Background: a hand-turned screw closes a welding chuck's jaw carriage through this nut. Datum: the screw's axis, and the middle of the carriage's cross slot.

- Screw: Tr 42 x 5 left hand, crest 41.7 mm, root 36.4 mm, greased steel. With the jaws shut, a plain neck leaves no full thread in the first 13 mm outward of the plane 38.5 mm inward of the slot.
- Carriage underside: flat, 25 mm above the axis, with a cross slot 16 mm wide, 4.5 mm deep and 74 mm long between its rounds. M8 screws come down at ±27 mm across and ±23.5 mm along, reaching 14 mm in.
- Grease comes down a 2.5 mm hole 17.5 mm to one side and 12.5 mm outward.
- Thread timing: on the grease side, level with the axis, a groove's middle lies 3.75 mm from the plane 38.5 mm inward of the slot. Nothing may pass that plane.
- Room: 90 mm wide, 48 mm below the axis, 46 mm outward.
- Thrust: 12 kN either way. Grit gets in.
- 40 a year.

Phosphor bronze runs well on a steel screw and is the piece to wear first. The block is milled, then bored and threaded on the lathe.

It is 77 mm long, from the inner plane outward. Less the grease chamber and the lead-ins, about 12 turns engage, each with π × 39.5 × 2.25 = 279 mm². At 12 kN that is 3.6 MPa. With the jaws shut, the screw's neck leaves about 10.4 turns and 4.1 MPa, still low enough for slow greased motion.

The thrust should not load the M8 screws in shear, so a tenon 15.95 mm wide and 4 mm high fills the carriage's slot across the full 70 mm width. It bears at about 49 MPa. The screws hold the nut up and keep it from tilting, in blind threads 16.5 mm deep. The thrust acts 26.75 mm below the middle of the tenon's flank: 12 kN × 26.75 mm = 321 N m, which pulls about 2.5 kN on each of the two screws farthest from the edge it tilts on. A tightened M8 clamps with about 15 kN, so the nut stays seated as long as the screws are tight.

A 43.5 mm chamber, 9 mm long, opens the thread under the grease hole and spreads grease round the screw. The height is 50 mm, which leaves 3.75 mm over the thread's root. The thread's start is timed to the block, so the jaw stands where it should.

CAD program (build123d, mm):

```python
"""Left hand nut. The thread's axis is Z, the inner plane is z = 0 and +z points outward, so the slot's middle is z = 38.5. Y is up, and the grease side is +X."""

from math import radians, tan
from build123d import *

METRIC = {6: (1.0, 5.0, 6.6), 8: (1.25, 6.8, 9.0), 10: (1.5, 8.5, 11.0), 12: (1.75, 10.2, 13.5), 16: (2.0, 14.0, 17.5), 20: (2.5, 17.5, 22.0)}
DRILL_POINT = 118
MOUTH = 0.5  # chamfer at the mouth of a hole
RUNNING = 0.05
AXIS_DROP = 25  # from the carriage's underside to the screw's axis
GREASE_HOLE = 2.5
LEAD, FLANK = 5, 15
NUT_BORE, NUT_ROOT_D, NUT_ROOT_W = 37.2, 42.5, 1.8
CARRIAGE_L = 152
SIDE_NIPPLE_X = 25
NUT_FEED_Y = 17.5
NUT_L, NUT_W, NUT_H = 77, 70, 2 * AXIS_DROP
NUT_SCREW = 8
NUT_SCREW_Y = 27
NUT_SCREW_PITCH = 47
NUT_THREAD = 16.5
TENON_W = 16
TENON_H = 4
CHAMBER_D, CHAMBER_L, NUT_FEED_DEPTH = 43.5, 9, 14  # grease chamber
NUT_MOUTH = 2.9  # lead-in to below the thread's root
CHAMBER_AT = CARRIAGE_L / 2 - SIDE_NIPPLE_X
NUT_SCREWS = [(k * NUT_SCREW_PITCH / 2, s * NUT_SCREW_Y) for s in (1, -1) for k in (-1, 1)]
ON_FLOOR = (Align.CENTER, Align.CENTER, Align.MIN)


def turned(outline):
    """The solid that an outline of (radius, z) sweeps about Z."""
    return Solid.revolve(Face(Wire.make_polygon([(r, 0, z) for r, z in outline])), 360, Axis.Z)


def point(d):
    return d / 2 / tan(radians(DRILL_POINT / 2))


def drilled_depth(size, thread):
    return thread + 3 * METRIC[size][0]


def blind_hole(d, depth, drill, drill_depth):
    """A tapped or reamed hole below z = 0, with its chamfered mouth and the drilled hole under it."""
    return turned([(0, 0), (d / 2 + MOUTH, 0), (d / 2, -MOUTH), (d / 2, -depth), (drill / 2, -depth), (drill / 2, -drill_depth), (0, -drill_depth - point(drill))])


def drilled_hole(d, depth):
    return turned([(0, 0), (d / 2, 0), (d / 2, -depth), (0, -depth - point(d))])


def tapped_hole(size, thread):
    return blind_hole(size, thread, METRIC[size][1], drilled_depth(size, thread))


def thread_groove(root_d, root_w, open_d, first, turns, left):
    """The groove of the nut's thread, one solid a turn; it crosses +X at z = first."""
    flare = abs(open_d - root_d) / 2 * tan(radians(FLANK))
    corners = [(root_d / 2, 0, -root_w / 2), (open_d / 2, 0, -root_w / 2 - flare), (open_d / 2, 0, root_w / 2 + flare), (root_d / 2, 0, root_w / 2)]
    turn = Solid.sweep(Face(Wire.make_polygon(corners)), Wire([Edge.make_helix(LEAD, LEAD, root_d / 2, lefthand=left)]), is_frenet=True)
    return [Pos(0, 0, first + k * LEAD) * turn for k in range(turns)]


def nut_phase(left):
    """Where the nut's groove crosses +X, counted from the inner plane; a left hand groove crosses again one lead further on, at 3.75."""
    return -LEAD / 4 if left else LEAD / 4


left = True

bore = NUT_BORE / 2
with BuildPart() as nut:
    Box(NUT_W, NUT_H, NUT_L, align=ON_FLOOR)
    with Locations((0, NUT_H / 2 + TENON_H / 2, NUT_L / 2)):
        Box(NUT_W, TENON_H, TENON_W - RUNNING)
    chamfer(nut.edges().group_by(Axis.Y)[-1].filter_by(Axis.X), MOUTH)
    add(turned([(0, 0), (bore + NUT_MOUTH, 0), (bore, NUT_MOUTH), (bore, NUT_L - NUT_MOUTH), (bore + NUT_MOUTH, NUT_L), (0, NUT_L)]), mode=Mode.SUBTRACT)
    with Locations((0, 0, CHAMBER_AT)):
        Cylinder(CHAMBER_D / 2, CHAMBER_L, mode=Mode.SUBTRACT)
    with Locations(*[Pos(y, NUT_H / 2, NUT_L / 2 + x) * Rot(-90, 0, 0) for x, y in NUT_SCREWS]):
        add(tapped_hole(NUT_SCREW, NUT_THREAD), mode=Mode.SUBTRACT)
    with Locations(Pos(NUT_FEED_Y, NUT_H / 2, CHAMBER_AT) * Rot(-90, 0, 0)):
        add(drilled_hole(GREASE_HOLE, NUT_FEED_DEPTH), mode=Mode.SUBTRACT)
    grooves = thread_groove(NUT_ROOT_D, NUT_ROOT_W, NUT_BORE - 0.4, nut_phase(left) - LEAD, int(NUT_L / LEAD) + 3, left)
    for alternate in (grooves[::2], grooves[1::2]):
        add(alternate, mode=Mode.SUBTRACT)

result = nut.part
```
